A fanless electronics rack gives off about 20 W, and air must rise through its bottom and top. We need the part that closes each of these faces while letting the air pass. A 12 mm test finger must stay out, and the part needs a reliable earth contact to the side plates.

Take y from the floor of the front groove and z inward from the grooves' outer wall.

- Front and rear rails have facing grooves, 1.5 mm wide and 3 mm deep, with floors 204 mm apart. The part slides in from one side before the second side plate goes on.
- The side plates' inner faces are 431.8 mm apart. Each offers one M4 screw from outside at y = 75.5, z = 12, with a toothed lock washer under its head that bites through the plate's anodising. There is 10 mm of free room inboard of each plate.
- Another rail crosses on the inner side, from z = 1.5. With the backplane screwed to it, it fills y = 135.1 to 165.6.

It carries no load beyond handling and vacuuming. Two per rack, 600 a year.

A flat sheet in the two grooves needs no screws along its long edges. I use 1.21 mm 5052-H32, which runs 0.3 mm clear of the crossing rail. It is 203 mm deep, so it has 1 mm of play between the groove floors and stays at least 2 mm inside both grooves.

The air passes through 1567 holes of 4 mm, staggered on a 10 mm pitch. They open 197 cm², a little under a quarter of the sheet, and no finger enters. The crossing rail and the backplane shut about a sixth of this, which leaves some 165 cm² for the air. A turret punch with a cluster tool makes them quickly, and the plain borders help keep the sheet flat.

At each end a tab 14 mm wide is folded inward, flat against the side plate. Its 5.4 mm hole takes an M4 clinch nut, so one screw from outside both holds the cover and earths it. Reliefs 1.5 mm wide beside each tab keep the fold from tearing the edge, and the vent behind each tab is left out. The sheet is anodised after folding. The nuts are pressed in only then, so that they cut through the oxide, which insulates; the screw's toothed washer does the same on the side plate.

An M4 clinch nut needs about 7 mm from its centre to the tab's sides. A 12 mm tab would give it 6 mm, and the sides would bulge. Beside the 14 mm tab, each relief would come within 1.1 mm of the next vent, which is less than the sheet's thickness, so that vent is left out too.

The model, in build123d:

```python
"""Cover. Here y counts from the front rail's face, 12 mm in front of its groove's floor; z = 0 is the grooves' outer wall."""

from build123d import *
from build123d.topology import SkipClean

DEPTH = 235
RAIL_L = 431.8
GAP = 0.4  # the flat sheet's ends stop half of this short of each side plate; the tabs reach the plates
INNER_L = RAIL_L - GAP
CLINCH_HOLE = 5.4  # for an M4 clinch nut
FRONT_SKIN, REAR_SKIN = 15, 22
GROOVE_DEPTH = 3
COVER_T, COVER_PLAY = 1.21, 0.5
COVER_Y0 = FRONT_SKIN - GROOVE_DEPTH + COVER_PLAY
COVER_Y1 = DEPTH - REAR_SKIN + GROOVE_DEPTH - COVER_PLAY
VENT_D, VENT_PITCH, VENT_COLUMNS, VENT_ROWS = 4, 10, 43, 19
TAB_ROW, TAB_W, TAB_H, TAB_Z, RELIEF = 6, 14, 19, 12, (3, 1.5)  # a tab at each end of this row is screwed to the side plate
TAB_Y = DEPTH / 2 + (TAB_ROW - (VENT_ROWS - 1) / 2) * VENT_PITCH
RAIL_ENDS = [Plane.YZ.offset(side * RAIL_L / 2) for side in (-1, 1)]


def corners(u0, u1, v0, v1):
    return (u0, v0), (u1, v0), (u1, v1), (u0, v1)


def cover_tab():
    side, bend = RAIL_L / 2, 2 * COVER_T
    with BuildPart() as tab:
        with BuildSketch(Plane.XZ.offset(-TAB_Y)) as section:
            Polygon(*corners(INNER_L / 2 - RELIEF[0], side, 0, COVER_T), align=None)
            Polygon(*corners(side - COVER_T, side, 0, TAB_H), align=None)
            fillet(section.vertices().sort_by_distance((side - COVER_T, COVER_T))[0], bend - COVER_T)
            fillet(section.vertices().sort_by_distance((side, 0))[0], bend)
        extrude(amount=TAB_W / 2, both=True)
        with Locations(RAIL_ENDS[1]), Locations((TAB_Y, TAB_Z)):
            Hole(CLINCH_HOLE / 2)
    return tab.part


columns, rows = VENT_COLUMNS, VENT_ROWS
grid = [*GridLocations(VENT_PITCH, VENT_PITCH, columns, rows), *GridLocations(VENT_PITCH, VENT_PITCH, columns - 1, rows - 1)]
at_tabs = [column * rows + TAB_ROW + beside for column in (0, columns - 1) for beside in (-1, 0, 1)]  # behind each tab and beside its reliefs
vents = [Pos(0, DEPTH / 2) * place * Wire.make_circle(VENT_D / 2) for k, place in enumerate(grid) if k not in at_tabs]
with BuildSketch() as outline:
    Polygon(*corners(-INNER_L / 2, INNER_L / 2, COVER_Y0, COVER_Y1), align=None)
    with Locations((0, TAB_Y)), GridLocations(INNER_L, 0, 2, 1):
        Rectangle(2 * RELIEF[0], TAB_W + 2 * RELIEF[1], mode=Mode.SUBTRACT)
tab = cover_tab()
with BuildPart() as cover, SkipClean():
    extrude(Face(outline.wire(), vents), amount=COVER_T, clean=False)
    add([tab, tab.mirror(Plane.YZ)], clean=False)

result = cover.part
```
